The camera housing of a garden robot is closed by a flat front plate, and the joint must keep out a hose jet. The housing's rim is 154 mm long and 47.9 mm high outside, with corners of 13 mm radius and a 2.5 mm wall. Three bosses of 6 mm diameter, which the plate is screwed against, hold the plate 1 mm off the rim. From the rim's centre two of them lie 70 mm to each side and 7.9 above, the third in the middle and 16.9 below. The joint is opened only for repair. 20,000 gaskets are needed a year.

With only three screws the plate can't press hard, so the seal has to be soft. Closed-cell foam gives way easily and takes up no water. I make it 1.5 mm thick, and the bosses stop the plate at 1 mm, a squeeze of one third however hard the screws are driven.

The outside follows the housing's rim. The ring is 3.8 mm wide, which covers the 2.5 mm wall and leaves 1.3 mm inside it for a slip outward. Where the ring slips inward, the wall loses as much cover: a slip of 1 mm leaves 1.5 mm. A wider ring isn't possible: its inner edge already passes the bosses at about 0.2 mm.

A flat ring of even width is cut from sheet in one stroke of a steel-rule die.

CAD program (CadQuery, mm):

```python
"""Camera gasket, lying flat on z = 0. x runs along the rim and y up it, from the ground: the rim's centre is at (0, 220.075)."""

import cadquery as cq

PLATFORM = 196


def oblong(x0, x1, y0, y1, radius, height):
    return (
        cq.Workplane("XY", origin=((x0 + x1) / 2, (y0 + y1) / 2, 0))
        .rect(x1 - x0, y1 - y0)
        .extrude(height)
        .edges("|Z")
        .fillet(radius)
    )


def housing_outline(height, by=0):
    """The housing's outline moved inward, with its corner radii."""
    return oblong(-77 + by, 77 - by, PLATFORM + 0.15 + by, 244 - by, 13 - by, height)


gasket = housing_outline(1.5).cut(housing_outline(1.5, 3.8))

result = gasket
```
